- Carries the undriven end of a scrubbing roller at 1,000 rpm. It passes on no torque.
- Datum: z 0 at the inner side of two bearings, 10 × 26 × 8 mm each, stacked from z 0 to 16; minus z is toward the roller.
- The inner rings are about 15 mm across outside. Only they may be touched.
- The bearings' housing goes on as a 26 mm bore to z −3.
- The roller's end is at z −8. Its plastic core has a bore of 12 mm, 18 mm deep, and must slip on and off by hand.
- Outside the bearings the housing has a lip with a 21 mm bore, from z 16 to 17.5. Within the lip and beyond it there is free room to z 25.
- Load: about 20 N radially, with knocks.
- Water, detergent and long hair try to reach the bearings. 2,000 a year.

This is a round part with close fits, so it is turned in one piece from 303 stainless, which cuts cleanly and stands the water.

The bearing seat is 10.01 mm, so the inner rings sit tight. Beyond it the tail drops to 9.97 mm, and the bearings slide over it easily before they reach their seat. A groove 7 mm across and 0.95 mm wide, just past z 16, takes an E-clip that holds both. The clip goes on from the side, and the housing's lip surrounds its groove, so it is fitted before the spindle and its bearings enter the housing from the roller's side.

The groove's size keeps the clip off the seal. This clip is about 14 mm across and stays on the inner ring. The next larger one, for an 8 mm groove, is about 16 mm across: it would reach 0.5 mm past the inner ring all round and could rub on the seal.

A 14 mm shoulder bears on the inner ring alone. Next to it a disc of 24.6 mm runs inside the housing's 26 mm bore, leaving 0.7 mm all round. It flings water off and keeps most hair from the seals. A hair is far thinner than the gap, so some can still wind its way in; clear the gap whenever the roller is out. It starts 0.6 mm from the bearing, so it doesn't rub.

The disc ends at z −7.5, which leaves the roller 0.5 mm of play. The nose is 11.8 mm across and 16 mm long with a 1 mm chamfer, and slips into the core by hand.

The model, in build123d:

```python
"""Idler spindle."""

from build123d import *

X = Vector(1, 0, 0)
Z = Vector(0, 0, 1)
BRACKET_T = 3
BEARING_W = 8
SPINDLE_NOSE, SPINDLE_NOSE_D, SPINDLE_COLLAR_D, CROSS_PIN, CROSS_PIN_D = 16, 11.8, 14, 10, 4
SPINDLE_COLLAR, SLINGER_D, SLINGER_GAP = {"drive": 4.5, "idler": 4.5 + BRACKET_T}, 24.6, 0.6  # the disc's rim leaves only a narrow gap in the housing for spray and hair
SPINDLE_TAIL = {"drive": 41, "idler": 20}
SPINDLE_SEAT_D, SPINDLE_TAIL_D, CLIP_GROOVE, CLIP_W, CLIP_Z = 10.01, 9.97, 7, 0.95, 2 * BEARING_W + 0.05  # a larger E-clip would reach over the bearing's seal


def at(point, way=Z, x=None):
    return Location(Plane(point, x_dir=x, z_dir=way))


def drill(points, d, way=Z, depth=6):
    """Holes that reach depth to both sides of each point."""
    with Locations(*[at(p, way) for p in points]):
        Hole(d / 2, depth)


def turned(outline):
    """A solid of revolution about z through (diameter, z)."""
    with BuildPart() as solid:
        with BuildSketch(Plane.XZ):
            Polygon(*[(d / 2, z) for d, z in outline], align=None)
        revolve(axis=Axis.Z)
    return solid.part


def spindle_outline(kind):
    """From the nose, which enters the roller, to the tail; z = 0 is the bearings' shoulder."""
    tail, collar = SPINDLE_TAIL[kind], -SPINDLE_COLLAR[kind]
    nose = collar - SPINDLE_NOSE
    return [(SPINDLE_NOSE_D - 2, nose), (SPINDLE_NOSE_D, nose + 1), (SPINDLE_NOSE_D, collar), (SLINGER_D, collar), (SLINGER_D, -SLINGER_GAP), (SPINDLE_COLLAR_D, -SLINGER_GAP), (SPINDLE_COLLAR_D, 0),
            (SPINDLE_SEAT_D, 0), (SPINDLE_SEAT_D, CLIP_Z), (CLIP_GROOVE, CLIP_Z), (CLIP_GROOVE, CLIP_Z + CLIP_W), (SPINDLE_TAIL_D, CLIP_Z + CLIP_W), (SPINDLE_TAIL_D, tail - 0.5), (SPINDLE_TAIL_D - 1, tail)]


kind = "idler"

outline = spindle_outline(kind)
with BuildPart() as shaft:
    add(turned([(0, outline[0][1]), *outline, (0, outline[-1][1])]))
    if kind == "drive":
        drill([(0, 0, -CROSS_PIN)], CROSS_PIN_D, X, 10)

result = shaft.part
```
